Three carbons slide on the bare winding of a transformer column, 120 mm across, in a brass box that is open underneath. This part closes the box from below, carries it, and takes the current away.

Datum: column axis, mid-plane of the carbons.

- Carbons: 4.7 mm thick, at −32, 0 and 32 degrees, sliding on this part's top.
- Box: starts at 64 mm radius, spans 120 mm across, and is joined to this part for good.
- Support: an insulating bar whose upright face is 104.3 mm from the axis. It has M6 bolts 20 mm either side of the middle, and an M8 terminal bolt between them, all 28 mm below the datum. The bolts come from the bar's far side, and no spanner reaches the near side. Round the M8 bolt a brass sleeve, 14 mm outside, ends flush with the bar's upright face and leads the current through the bar.
- Current 63 A; spring thrust 16.5 N; friction on the column up to 6 N.
- The next holder is 140 mm away.
- Hot, with carbon dust. 1800 a year.

This part is conductor, floor and support in one, so I make it from brass: 3 mm C260, laser-cut, folded once and left bare. Brass also brazes well to the box.

The flat part follows the box's outline, from 64 mm radius outward, so it stands 4 mm clear of the winding. Its top lies 2.35 mm below the datum, right under the carbons. A tongue 60 mm wide runs back and folds down against the bar, to 42 mm below the datum.

Since no spanner gets in, the leg carries pressed-in nuts: 8.7 mm holes for the two M6, and 10.5 mm for the M8 terminal between them. In the row of holes about 32 × 3 mm of brass is left, and even there 63 A would make only 0.7 A/mm². The springs' 16.5 N acts 28 mm above the bolts, and the friction's 6 N acts 44 mm in front of the bar. On the way down they add up to 0.73 N m, or 15 N/mm² in the row of holes, which is nothing for this leg.

The part in FreeCAD (millimetres):

```python
"""Brush bracket. Brazed under the box as the floor of its pockets. Its middle clinch nut is the holder's terminal, and the outer two fix it."""

import math
import FreeCAD as App
import Part
from FreeCAD import Vector

PLATE_T = 3
CHANNEL_T = 4
REG_PITCH = 140
COLUMN_D = 120
CHAIN_PITCH = 9.525
CHAIN_H = 8.2
TEETH = 16
PITCH_R = CHAIN_PITCH / 2 / math.sin(math.pi / TEETH)
LINKS_ACROSS = 21
SHAFT_Y = LINKS_ACROSS * CHAIN_PITCH / 2
CARBON_L, CARBON_W, CARBON_T, CARBONS, CARBON_PITCH = 20, 32, 4.7, 3, 32
CARBON_ANGLES = [(k - (CARBONS - 1) / 2) * CARBON_PITCH for k in range(CARBONS)]
SPRING_D = 5
SPRING_FITTED = 18
BOX_WALL = 2.5
BOX_MOUTH_R = 64
BOX_CORNER = 3
CAST_FILLET = 1
CARBON_BACK = COLUMN_D / 2 + CARBON_L
BOX_POCKETS = {"carbon": (CARBON_W + 0.2, CARBON_BACK + 3),  # width and reach
               "spring": (SPRING_D + 0.4, CARBON_BACK + SPRING_FITTED + 0.8)}
CARRIAGE_FACE = SHAFT_Y + PITCH_R - CHAIN_H / 2
BRUSH_BAR_T = 12
BRUSH_BAR_Z = -28
BRUSH_BAR_Y = CARRIAGE_FACE - CHANNEL_T - BRUSH_BAR_T
BRACKET_LEG_W = 60
BRACKET_BOLTS = 40
CLINCH_HOLE = {6: 8.7, 8: 10.5}


def profile(points, t, length):
    """A length along x, folded square down at its back; the points are its centre line in y and z."""
    (front, _), (y, z), (_, foot) = points
    outer = Vector(0, y + t / 2, z + t / 2)
    inner = Vector(0, y - t / 2, z - t / 2)
    section = [(front, outer.z), (outer.y, outer.z), (outer.y, foot),
               (inner.y, foot), (inner.y, inner.z), (front, inner.z)]
    corners = [Vector(-length / 2, *point) for point in section]
    member = Part.Face(Part.makePolygon(corners + corners[:1])).extrude(Vector(length, 0, 0))
    for corner, radius in ((inner, t), (outer, 2 * t)):
        member = member.makeFillet(radius, [e for e in member.Edges if (e.CenterOfMass - corner).Length < 0.01])
    return member


CARBON_TURNS = [App.Rotation(Vector(0, 0, 1), angle) for angle in CARBON_ANGLES]


def walled(pocket):
    """Width and reach of what stands round a pocket of the brush box."""
    width, reach = BOX_POCKETS[pocket]
    return width + 2 * BOX_WALL, reach + BOX_WALL


def upright_edges(shape):
    """Edges along z, from the lowest y up."""
    edges = [e for e in shape.Edges if e.BoundBox.ZLength > PLATE_T / 2]
    return sorted(edges, key=lambda e: e.CenterOfMass.y)


def brush_box_outline():
    """A hood over each carbon, and behind it a ridge over the spring."""
    width, reach = walled("carbon")
    first, last = CARBON_TURNS[0], CARBON_TURNS[-1]
    between = [turn.multVec(Vector(reach * math.tan(math.radians(CARBON_PITCH / 2)), reach, 0))
               for turn in CARBON_TURNS[1:]]
    hoods = [first.multVec(Vector(width / 2, reach / 2, 0)),
             first.multVec(Vector(width / 2, reach, 0)),
             *between,
             last.multVec(Vector(-width / 2, reach, 0)),
             last.multVec(Vector(-width / 2, reach / 2, 0))]
    outline = Part.Face(Part.makePolygon(hoods + hoods[:1])).extrude(Vector(0, 0, PLATE_T))

    width, reach = walled("spring")
    ridge = Part.makeBox(width, reach, PLATE_T, Vector(-width / 2, 0, 0))
    ridges = [ridge.transformed(App.Placement(Vector(), turn).toMatrix()) for turn in CARBON_TURNS]
    outline = outline.multiFuse(ridges).cut(Part.makeCylinder(BOX_MOUTH_R, PLATE_T)).removeSplitter()

    outline = outline.makeFillet(BOX_CORNER, upright_edges(outline)[2:])
    return outline.makeFillet(CAST_FILLET, upright_edges(outline)[:2])


y, z, edge = BRUSH_BAR_Y - PLATE_T / 2, -(CARBON_T + PLATE_T) / 2, BRUSH_BAR_Y - 3 * PLATE_T
bracket = brush_box_outline().common(Part.makeBox(REG_PITCH, 2 * edge, PLATE_T, Vector(-REG_PITCH / 2, -edge, 0)))
bracket = bracket.translated(Vector(0, 0, -CARBON_T / 2 - PLATE_T))
leg = profile([(CARBON_BACK, z), (y, z), (y, BRUSH_BAR_Z - 14)], PLATE_T, BRACKET_LEG_W)
bracket = bracket.fuse(leg).removeSplitter()

holes = [Part.makeCylinder(CLINCH_HOLE[size] / 2, PLATE_T, Vector(x, BRUSH_BAR_Y, BRUSH_BAR_Z), Vector(0, -1, 0))
         for x, size in ((0, 8), (-BRACKET_BOLTS / 2, 6), (BRACKET_BOLTS / 2, 6))]
for hole in holes:
    bracket = bracket.cut(hole)

result = bracket
Part.show(result)
```
